This part closes the rear of a 250 bar piston pump and joins its valve plate to the hoses. Datum: joint face and shaft axis, seen from the housing, x right, z up, in mm.

- Housing: opening of 57.5 radius, M12 threads at (±49, ±52), 6 mm dowels at (31, 60) and (-36, -58).
- Valve plate: 96 across, kidneys 7 wide on 34 radius, ±65° about the x axis, suction at +x, delivery at -x. A 4 mm pin at (0, -43) holds it.
- Bearing cup: 42 outside, 12 wide, its back 9 deep. The shaft ends 10 deep.
- Rear hoses: SAE J518, 38 bore with M12 on 35.7 × 69.9; 25 bore with M10 on 26.2 × 52.4.
- A 5.2 gallery at (-34, 59.5) needs delivery oil.
- O-rings in the joint: 121 × 2.5 round the housing's opening, 5 × 1.5 round the gallery.
- Piston thrust: 28.4 kN, mostly on the delivery side.
- 2,000 a year.

The cover must turn two narrow kidneys into two round ports while 28.4 kN tries to push it off. I choose ductile iron, sand cast, with two cores that spread each port into its kidney and pass outside the bearing pocket. Drilled passages could not make that change of shape.

The port face stands 40 mm behind the joint. The screw heads sit on spot faces 24 mm behind the joint, beside the port block. The delivery kidney's floor is rounded at 3 mm, because its walls flex with pressure. A vented groove, 2 mm outside that kidney, stops leaking oil from spreading under the valve plate and lifting it.

The gallery's feed is a 6.5 mm drilling made through the delivery port's mouth, so it needs no plug. Its mouth is a notch under full pressure and needs a cycling test. Joint face, bearing pocket and pin holes are machined together, so the bearing lines up with the dowels.

The model, in CadQuery:

```python
"""Port cover. y runs along the shaft towards the hoses, and the joint face lies at y = 160; x and z are measured from the shaft's axis."""

from math import cos, radians, sin, tan
import cadquery as cq

BEARING_FIT = 0.02  # interference on diameter: N7 round the bearing's cup
PIN_FIT, PIN_SLIP = 0.01, 0.02  # holes for m6 pins: under size where they are pressed in, over size where they slip
JOINT_Y = 160
HALF_HEIGHT = 68
BULGE_R = 70
REAR = (49, HALF_HEIGHT, 66, 52, 49, HALF_HEIGHT)  # half top, top, half width, half side, half bottom, bottom
LONG_GALLERY_D = 5.2
GALLERY_X = -34
GALLERY_Z = 59.5
COVER_BACK, SCREW_SEAT, SCREW_SPOT, PORT_Y = 189.5, 184, 19, 200
COVER_SCREWS = [(x, z) for x in (-49, 49) for z in (-52, 52)]
DOWELS, DOWEL_D, DOWEL_L = [(31, 60), (-36, -58)], 6, 16  # unevenly placed, so that the cover fits one way only
COVER_GROOVE = (60, 63.4, 1.9)  # radii and depth
PORT_X, PORT_DEPTH = 36, 21
PORTS = [(1, 38, (35.7, 69.9), (10.2, 23, 12, 20)), (-1, 25, (26.2, 52.4), (8.5, 21, 10, 18))]
PASSAGES, PASSAGE_DEPTH = {0: 12, 180: 7}, 10  # widths at the joint face, suction and delivery
DELIVERY_FLOOR_R = 3  # the delivery kidney's floor is round, as its walls flex with the pressure
FUNNELS = {0: [(166, 58, 16), (174, 26, 22), (180, 2, 34)], 180: [(168, 28, 12), (180, 2, 21)]}
RELIEF_W, RELIEF_DEPTH, RELIEF_END = 3, 1, 51  # a vented groove round delivery keeps oil from lifting the valve plate
REAR_BEARING = (20, 42, 15, 12)
REAR_BEARING_Y = 154
REAR_CAGE_ROOM = 37
FEED_FROM, FEED_Y, FEED_D = (-35.5, 194, 10), 170, 6.5  # the drilling from delivery to the gallery
FACE_RING_D, FACE_RING_DEPTH = 8.4, 1.15  # seats of 5 x 1.5 O-rings
SHAFT_TAIL = 170
PITCH_R = 34
KIDNEY_ANGLE = 65
LAND_W = 2  # sealing land between the delivery kidney and the vented groove round it
TIMING_R = 43
TIMING_D = 4
TIMING_L = 12
TIMING_PROUD = 3


def across(y):
    """The plane square to the shaft at y; it faces the housing, towards -y."""
    return cq.Workplane("XZ", origin=(0, y, 0))


def both_sides(points):
    return points + [(-x, z) for x, z in points[::-1]]


def hole(at, along, d, depth, thread=0, thread_depth=0):
    """What a drill with a 140 degree point takes out, and a tap after it."""
    at, along = cq.Vector(at), cq.Vector(along).normalized()
    point = cq.Solid.makeCone(d / 2, 0, d / 2 * tan(radians(20)), at + along * depth, along)
    drill = cq.Solid.makeCylinder(d / 2, depth, at, along).fuse(point)
    if thread:
        drill = drill.fuse(cq.Solid.makeCylinder(thread / 2, thread_depth, at, along))
    return drill


def drilling(start, end, d):
    way = cq.Vector(end) - cq.Vector(start)
    return hole(cq.Vector(start) - way.normalized(), way, d, way.Length + 1)


def kidney(y, middle, half_angle, width, r=PITCH_R):
    """The outline of a curved slot with round ends, on the plane at y."""

    def at(radius, angle, beyond=0):
        a = radians(middle + angle)
        return radius * cos(a) - beyond * sin(a), radius * sin(a) + beyond * cos(a)

    inner, outer = r - width / 2, r + width / 2
    return (
        across(y)
        .moveTo(*at(outer, -half_angle))
        .threePointArc(at(outer, 0), at(outer, half_angle))
        .threePointArc(at(r, half_angle, width / 2), at(inner, half_angle))
        .threePointArc(at(inner, 0), at(inner, -half_angle))
        .threePointArc(at(r, -half_angle, -width / 2), at(outer, -half_angle))
        .close()
    )


def section(top_x, top, side_x, side, bottom_x, bottom):
    """Ten-sided outline of housing and cover, widest at the mould's parting."""
    points = both_sides([(bottom_x, -bottom), (side_x - 0.4, -side), (side_x + 0.6, 0), (side_x - 0.4, side), (top_x, top)])
    return cq.Sketch().polygon(points + points[:1]).vertices("not(<X or >X)").fillet(7)


def wedge(front, back):
    """All between two faces that lean in from the parting at z = 0: their draft."""
    lean = 120 * tan(radians(1.1))
    return (
        cq.Workplane("YZ")
        .polyline([(front, 0), (front + lean, -120), (back - lean, -120), (back, 0), (back - lean, 120), (front + lean, 120)])
        .close()
        .extrude(120, both=True)
    )


def bulge(r, start, end):
    """The round swelling on both sides of the cover joint."""
    return across(start).circle(r).extrude(start - end).intersect(cq.Workplane().box(200, 400, 60))


def port_outline(y, tip, corner):
    points = [(tip, 0), (corner, 44), (-30, 46), (-60, 35), (-66, 0), (-60, -35), (-30, -46), (corner, -44)]
    return (
        cq.Sketch()
        .polygon(points + points[:1])
        .vertices("not(<X or >X)")
        .fillet(10)
        .reset()
        .vertices("<X or >X")
        .fillet(35)
        .reset()
        .moved(cq.Location((0, 0, -y)))
    )


def cover_casting():
    body = (
        across(JOINT_Y)
        .placeSketch(section(*REAR))
        .extrude(JOINT_Y - COVER_BACK)
        .union(bulge(BULGE_R, JOINT_Y, COVER_BACK))
        .intersect(wedge(0, COVER_BACK - 0.01))
        .edges()
        .filter(lambda e: e.Center().y > COVER_BACK - 3 and abs(e.Center().z) > 40)
        .fillet(3)
    )
    # port block, which flares out on the suction side
    outlines = [
        port_outline(y, tip, corner)
        for y, tip, corner in ((178, 70, 59), (188, 73.5, 59.5), (195, 81, 60), (PORT_Y, 81, 60))
    ]
    return body.union(across(0).placeSketch(*outlines).loft(ruled=True))


def funnel(middle):
    """The cored passage that spreads a port into its kidney."""
    outlines = [kidney(y, middle, half_angle, width, PORT_X).val() for y, half_angle, width in FUNNELS[middle]]
    return cq.Solid.makeLoft(outlines, True)


def port_bolts(side, pattern):
    return [(side * PORT_X + x * pattern[0] / 2, z * pattern[1] / 2) for x in (-1, 1) for z in (-1, 1)]


CUP_FLOOR_Y = REAR_BEARING_Y + REAR_BEARING[2]
RELIEF_AT = (PASSAGES[180] + RELIEF_W) / 2 + LAND_W
COVER_FEED = (FEED_FROM, (GALLERY_X, FEED_Y, GALLERY_Z))

part = cover_casting()

# joint face: bearing pocket, O-ring grooves, passages
for d, y in ((REAR_BEARING[1] - BEARING_FIT, CUP_FLOOR_Y), (REAR_CAGE_ROOM, SHAFT_TAIL + 3)):
    part = part.cut(across(JOINT_Y).circle(d / 2).extrude(JOINT_Y - y))
part = part.cut(across(JOINT_Y).circle(COVER_GROOVE[1]).circle(COVER_GROOVE[0]).extrude(-COVER_GROOVE[2]))
part = part.cut(across(JOINT_Y).moveTo(GALLERY_X, GALLERY_Z).circle(FACE_RING_D / 2).extrude(-FACE_RING_DEPTH))

suction = kidney(JOINT_Y, 0, KIDNEY_ANGLE, PASSAGES[0]).extrude(-PASSAGE_DEPTH)
delivery = (
    kidney(JOINT_Y, 180, KIDNEY_ANGLE, PASSAGES[180])
    .extrude(-PASSAGE_DEPTH)
    .faces(">Y")
    .edges()
    .fillet(DELIVERY_FLOOR_R)
)
part = part.cut(suction).cut(delivery)
for middle in FUNNELS:
    part = part.cut(funnel(middle))

relief = (
    kidney(JOINT_Y, 180, KIDNEY_ANGLE, 2 * RELIEF_AT + RELIEF_W)
    .extrude(-RELIEF_DEPTH)
    .union(
        across(JOINT_Y)
        .center(-(PITCH_R + RELIEF_END) / 2, 0)
        .slot2D(RELIEF_END - PITCH_R + RELIEF_W, RELIEF_W)
        .extrude(-RELIEF_DEPTH)
    )
    .cut(kidney(JOINT_Y, 180, KIDNEY_ANGLE, 2 * RELIEF_AT - RELIEF_W).extrude(-RELIEF_DEPTH))
)
part = part.cut(relief)

for x, z in DOWELS:
    part = part.cut(hole((x, JOINT_Y, z), (0, 1, 0), DOWEL_D + PIN_SLIP, DOWEL_L / 2 + 2))
part = part.cut(hole((0, JOINT_Y, -TIMING_R), (0, 1, 0), TIMING_D - PIN_FIT, TIMING_L - TIMING_PROUD))
part = part.cut(hole((GALLERY_X, JOINT_Y, GALLERY_Z), (0, 1, 0), LONG_GALLERY_D, FEED_Y - JOINT_Y + 2))

# back: screw seats and ports
part = part.cut(across(SCREW_SEAT).pushPoints(COVER_SCREWS).circle(SCREW_SPOT / 2).extrude(SCREW_SEAT - PORT_Y))
part = part.cut(across(SCREW_SEAT).pushPoints(COVER_SCREWS).circle(6.75).extrude(30))
for side, bore, pattern, bolt_hole in PORTS:
    part = part.cut(across(PORT_Y).moveTo(side * PORT_X, 0).circle(bore / 2).extrude(PORT_DEPTH))
    for x, z in port_bolts(side, pattern):
        part = part.cut(hole((x, PORT_Y, z), (0, -1, 0), *bolt_hole))
part = part.cut(drilling(*COVER_FEED, FEED_D))

result = part
```
